Needed: something to keep the bare solder and copper of a sensor board off the motor coils below it.
- Coil heads: a ring from 24.8 to 33.75 mm radius, near 130 °C.
- Board above: an arc of 140°, from 21.5 to 38.2 mm radius, glued down through this part.
- Soldered wires come up through the board near 23.2 mm radius, and sensor legs at 36 mm. Both must stay free.
- The board may stand up to 1 mm above the coils, because the sensors' legs are short.
- Supply 24 V at the coils, 5 V on the board.
- 20,000 a year.

The voltages are low, so the liner mainly guards against solder points rubbing through enamel. A flat strip of PET laminate, class F, stands the heat and gives both sides a surface to glue to. It is cut on a steel-rule die, since the outline is a plain arc.

It spans the board's full 140° and runs from 24.8 to 34.8 mm radius. That covers the coil heads, and stops about 0.8 mm short of the wire holes inside and the leg holes outside. Soldering therefore needs no cut-outs.

At 0.5 mm it takes half of the height allowed.

The part in OpenSCAD (millimetres):

```openscad
// Board liner.

$fn = 180;

SLOT_ROOF = 34.8;
COIL_FROM = 24.8;
BOARD_LINER_T = 0.5;
HALL_BOARD_ARC = 140;

// The section of a ring.
module band(bore, outside, z0, z1) {
    translate([bore / 2, z0])
        square([(outside - bore) / 2, z1 - z0]);
}

// A section revolved through arc, evenly about +x.
module sector(arc) {
    rotate([0, 0, -arc / 2])
        rotate_extrude(angle = arc)
            children();
}

// It keeps the Hall board's copper off the coil heads.
module board_liner() {
    sector(HALL_BOARD_ARC)
        band(2 * COIL_FROM, 2 * SLOT_ROOF, 0, BOARD_LINER_T);
}

board_liner();
```
